The coils of our servo motor are wound straight onto the stator's teeth, and something must keep wire and steel apart. This part does so for half a tooth; a second one comes from the other end of the core.

Take the core's end face as zero. The tooth is 17 mm wide and 55 mm long axially, and its straight part runs from 65 to 88 mm from the motor's axis. Teeth stand 30° apart. Between neighbouring parts a 4 mm lane must stay free for the winding needle.

The coil has 88 turns of 1.12 mm wire, wound on aramid paper, and builds up to 11 mm over the tooth's end. A connection board lies 13.5 mm beyond the core and may rest on the part. Supply is 200 V class; the winding reaches about 120 °C. We need 72,000 a year.

Half a bobbin that slips over the tooth's end needs no fastening, since the coil holds it. At 72,000 a year it is injection moulded in PBT-GF30 V0, which is flame-retardant and stiff enough under wire tension.

- The legs reach 27.4 mm into the slots, so two parts meet with 0.2 mm between them. In that gap the steel lies bare, 1.2 mm behind the wire, so the aramid paper under the coil must cover it.
- Their walls are 0.8 mm, because every tenth takes room from copper. The saddle over the tooth's end is 1.5 mm, with 2 mm radii for the wire.
- Play on the tooth is 0.15 mm a side at the saddle and grows with half a degree of draft. More draft would cost slot room; the mould's shut-off faces will wear for it.
- The cheeks are 30.5 mm wide at the shoe and 42 at the yoke, following the slot's wedge and leaving the 4 mm lane.
- They rise 13.5 mm, to the board. The coil ends at 12.5.

The model, in CadQuery:

```python
"""Tooth insulator. Half a bobbin that rides on the tooth; z = 0 is the stack's end face.

x = 0 is the middle of the tooth's straight part, 76.5 from the motor's axis, which lies toward -x.
"""

from math import radians, tan
import cadquery as cq

SHEETS = 110
SHEET_T = 0.5
TOOTH_W = 17
SHOE_X = 65
YOKE_X = 88
STACK = SHEETS * SHEET_T
LINER_T, SADDLE_T, CHEEK_T, CHEEK_H, LINER_DRAFT = 0.8, 1.5, 1.6, 13.5, 0.5
CHEEK_W = (30.5, 42)  # at the shoe, at the yoke; they leave a lane of 4 for the needle
LINER_L, LINER_PLAY = STACK / 2 - 0.1, 0.15
LINER_LEAN = (LINER_L + SADDLE_T) * tan(radians(LINER_DRAFT))
BOBBIN_L = YOKE_X - SHOE_X - 2 * LINER_PLAY


def tooth_room():
    """The insulator's inside, across the tooth."""
    half = TOOTH_W / 2 + LINER_PLAY
    return (
        cq.Workplane("YZ")
        .polyline([(-half - LINER_LEAN, -LINER_L), (half + LINER_LEAN, -LINER_L), (half, 0), (-half, 0)])
        .close()
    )


half = TOOTH_W / 2 + LINER_PLAY + LINER_T
insulator = (
    cq.Workplane("YZ")
    .polyline([(-half - LINER_LEAN, -LINER_L), (half + LINER_LEAN, -LINER_L), (half, SADDLE_T), (-half, SADDLE_T)])
    .close()
    .extrude(BOBBIN_L / 2 - CHEEK_T / 2, both=True)
    .edges("|X")
    .edges(">Z")
    .fillet(2)
)
for side, width in zip((-1, 1), CHEEK_W):
    cheek = (
        cq.Workplane("XY", origin=(side * (BOBBIN_L - CHEEK_T) / 2, 0, -LINER_L))
        .rect(CHEEK_T, width)
        .extrude(LINER_L + CHEEK_H, taper=LINER_DRAFT)
    )
    insulator = insulator.union(cheek)
insulator = insulator.cut(tooth_room().extrude(BOBBIN_L, both=True))

result = insulator
```
